A sprayer's mast has two steel legs, each 50 mm deep fore and aft, that lean towards each other at 36° from upright. This piece joins them part of the way up and keeps them from twisting.

- Underside at height 447 mm, where the legs' inner faces are 232.7 mm apart.
- Two 6 mm corner plates are welded to the underside, near the front edge.
- Each leg is pulled forward with 3.4 kN at its top, 32 mm from the midplane. At this height the leg's own middle is 122 mm from the midplane.
- It is welded in a jig with the legs. Outdoor use.
- 1,200 a year.

The pull acts 90 mm inboard of the leg's middle, so each leg tries to turn with 3.4 kN × 90 mm = 0.3 kN m. A flat laid level, with its width fore and aft, resists that on edge. I take 50 × 6 mm bar in S355, as deep as the legs, so that the welds run the whole depth. If the bridge bore all of that twist it would see 0.3 kN m over 2,500 mm³, about 120 MPa.

Stock bar needs only two saw cuts. Both ends are mitred at 36° to lie flat on the leaning legs, which makes the piece 232.7 mm long below and 224 mm above. There are no holes. It is powder-coated with the finished mast.

The model, in CadQuery:

```python
"""Bridge. Spreads the legs. The origin is the middle of the bar, at height 450 mm."""

import math
import cadquery as cq

SHEET = 4
WEB_X = 197
LEG_W = 50
LEG_T = 12
KNEE = 360
SLANT = 36
BRIDGE_AT = 450
LEG_X = WEB_X - SHEET - LEG_T
BRIDGE_T = 6


def leg_inside(z):
    """Half the room between the slanted legs at z."""
    return LEG_X - (z - KNEE + LEG_T / 2 * math.tan(math.radians(SLANT / 2))) * math.tan(math.radians(SLANT))


bottom = leg_inside(BRIDGE_AT - BRIDGE_T / 2)
top = leg_inside(BRIDGE_AT + BRIDGE_T / 2)

result = (
    cq.Workplane("XZ")
    .polyline([
        (-bottom, -BRIDGE_T / 2),
        (bottom, -BRIDGE_T / 2),
        (top, BRIDGE_T / 2),
        (-top, BRIDGE_T / 2),
    ])
    .close()
    .extrude(LEG_W / 2, both=True)
)
```
